A toy hand is steadied by a plate on each side of the wearer's hand. This one lies on the thumb side, on the end of a rack that moves it in and out.

Datum: the rack's axis at the plane that the hand touches; x forward, depth measured away from the hand.

- Rack head: a bar 11.4 × 4.4 mm, its ends rounded to an 11.4 mm circle, from 0.2 to 2 mm deep, lying along x in use. Behind it is a 4.3 mm round neck, then a flange at 3.6 mm.
- A spring on the flange has a 0.45 mm tooth with 45° flanks at x = 15.5.
- The plate must go on and off by hand, click in place, and fit either rack.
- The wearer's thumb needs everything beyond 16 mm behind the axis.
- Load: 11 N, with the toy and its load held sideways.
- Skin contact, no sharp corners.
- 100,000 a year.

A quarter turn suits a plate that children move from side to side. The rack's head enters through a slot 4.6 mm wide that stands across x. The plate then turns 90° against two stops, and a 1.5 mm web is held between head and flange. The gap between those two is 1.6 mm. A web as thick as that would have no play, and the usual scatter of mouldings could make it too tight to turn by hand; 1.5 mm leaves 0.1 mm of play. The head lies in a pocket 2.1 mm deep, so it stays below the surface that the hand touches. A notch at x = 15.5 takes the spring's tooth and gives the click.

The plate is 28 mm high and 34 mm long. It reaches 21 mm forward and 13 mm back, clear of the thumb. Its rear corners have a radius of 6 mm. The edges of the face that the hand touches have a radius of 0.5 mm, round the plate and round the pocket. Square edges would be sharp, and the mould would part along the outer one, where any flash would meet the skin. With the radius it parts on the plate's side, 0.5 mm behind the face. The two stops are round posts that end 0.2 mm below the face, with the same radius.

The face is 1.6 mm thick with a 1.4 mm rim. A 15.6 mm boss fills the full 3.6 mm depth round the lock, where the 11 N enters, and two short ribs stiffen the rear.

It is injection moulded in ABS. Pocket and slot open to opposite faces, so the mould has no slides.

The part in build123d (millimetres):

```python
"""Small side pad."""

from math import acos, radians, sin, tan
from build123d import *

DRAFT = 1
WALL = 1.6
DETENT_CREST = 0.5
DETENT_FLANK = 45
RIB = 1.2
PAD_RACK_HALF = 2.2
SIDE_PAD_HEIGHT = 28
SIDE_PAD_FRONT = 21
SIDE_PAD_LENGTHS = (61, 34)
SIDE_PAD_THICK = 3.6
BAYONET_D = 11.4
BAYONET_SEAT = 2
BAYONET_PLAY = 0.1  # of the web between the rack's head and flange
SKIN_EDGE = 0.5  # radius of the edges that the hand touches
PAD_CLICK = (15.5, 0.45)
PLANES = {"z": Plane.XY, "y": Plane.XZ, "x": Plane.ZY}
AXES = {"x": Vector(1, 0, 0), "y": Vector(0, 1, 0), "z": Vector(0, 0, 1)}


def upward(wire):
    face = Face(wire)
    return face if face.normal_at().Z > 0 else -face


def outline(*corners):
    """A sketch through corners (x, y), or (x, y, radius) where one is rounded."""
    points, runs = [Vector(c[0], c[1]) for c in corners], []
    for k, corner in enumerate(corners):
        here = points[k]
        if len(corner) < 3:
            runs.append([here])
            continue
        back, on = (points[k - 1] - here).normalized(), (points[(k + 1) % len(points)] - here).normalized()
        half = acos(back.dot(on)) / 2
        reach = corner[2] / tan(half)
        runs.append([here + back * reach, here + (back + on).normalized() * corner[2] * (1 / sin(half) - 1), here + on * reach])
    edges = []
    for run, following in zip(runs, runs[1:] + runs[:1]):
        if len(run) == 3:
            edges.append(Edge.make_three_point_arc(*run))
        if (following[0] - run[-1]).length > 1e-6:
            edges.append(Edge.make_line(run[-1], following[0]))
    return upward(Wire(edges))


def rect(x0, x1, y0, y1, radius=0):
    return outline(*[(x, y, radius) if radius else (x, y) for x, y in ((x0, y0), (x1, y0), (x1, y1), (x0, y1))])


def disc(diameter, at=(0, 0)):
    return Face(Wire.make_circle(diameter / 2, Plane(origin=(*at, 0))))


def both(sketch):
    """A sketch and its mirror image about the sketch's first axis."""
    return [sketch, sketch.mirror(Plane.XZ)]


def inset(sketch, by):
    return upward(sketch.face().outer_wire().offset_2d(-by, kind=Kind.INTERSECTION))


def prisms(sketch, start, end, on="z", draft=DRAFT):
    """The sketch extruded from start to end; it has its size at start and narrows by the draft."""
    way, solids = AXES[on] * (end - start), []
    for face in [f for s in (sketch if isinstance(sketch, list) else [sketch]) for f in s.faces()]:
        solid = Solid.extrude(Pos(AXES[on] * start) * (PLANES[on] * face), way)
        if draft:
            walls = [f for f in solid.faces() if abs(f.normal_at().dot(AXES[on])) < 0.5]
            solid = solid.draft(walls, Plane(AXES[on] * start, z_dir=way), draft)
        solids.append(solid)
    return solids


def pad(sketch, start, end, on="z", draft=DRAFT, mode=Mode.ADD):
    add(prisms(sketch, start, end, on, draft), mode=mode)


def pocket(sketch, mouth, floor, on="z", draft=DRAFT):
    pad(sketch, mouth, floor, on, draft, Mode.SUBTRACT)


def ridge(foot, crest, flank=DETENT_FLANK, at=0, more=0):
    """The section of a detent's tooth that points along the sketch's second axis; with more, of its notch."""
    half = DETENT_CREST / 2 + more
    base = half + abs(crest - foot) / tan(radians(flank))
    return outline((at - base, foot), (at + base, foot), (at + half, crest), (at - half, crest))


length = SIDE_PAD_LENGTHS[1]

half, back, thick, key, (nose, click) = SIDE_PAD_HEIGHT / 2, SIDE_PAD_FRONT - length, SIDE_PAD_THICK, PAD_RACK_HALF + 0.1, PAD_CLICK
plate = outline((SIDE_PAD_FRONT, -half, 1.8), (SIDE_PAD_FRONT, half, 1.8), (back, half, 6), (back, -half, 6))
with BuildPart() as piece:
    pad(plate, 0, thick - click - 0.1)
    pocket(inset(plate, 1.4), thick, WALL)
    pad([disc(BAYONET_D + 4.2), rect(nose - 1.3, nose + 1.3, -3.5, 3.5), *both(rect(back + 1, -5, 3.6, 3.6 + RIB))], 1, thick)
    pad(Rot(0, 0, 90) * ridge(-thick - 0.1, click - thick, more=0.02), nose - 2, nose + 2, "x", 0, Mode.SUBTRACT)
    seat = BAYONET_SEAT + BAYONET_PLAY
    pocket(disc(BAYONET_D + 0.4), 0, seat)
    fillet(piece.faces().sort_by(Axis.Z)[0].edges(), SKIN_EDGE)  # the mould parts where the outer rounding ends, behind the face
    stop = prisms(disc(3, (key + 1.6, -key - 1.5)), seat + 0.5, 0.2)[0]  # a post that ends just below the face
    stop = stop.fillet(SKIN_EDGE, stop.faces().sort_by(Axis.Z)[0].edges())
    add([Rot(0, 0, way) * stop for way in (0, 180)])
    pocket(disc(BAYONET_D + 0.25) & rect(-key, key, -9, 9), seat, thick, draft=0)

result = piece.part
```
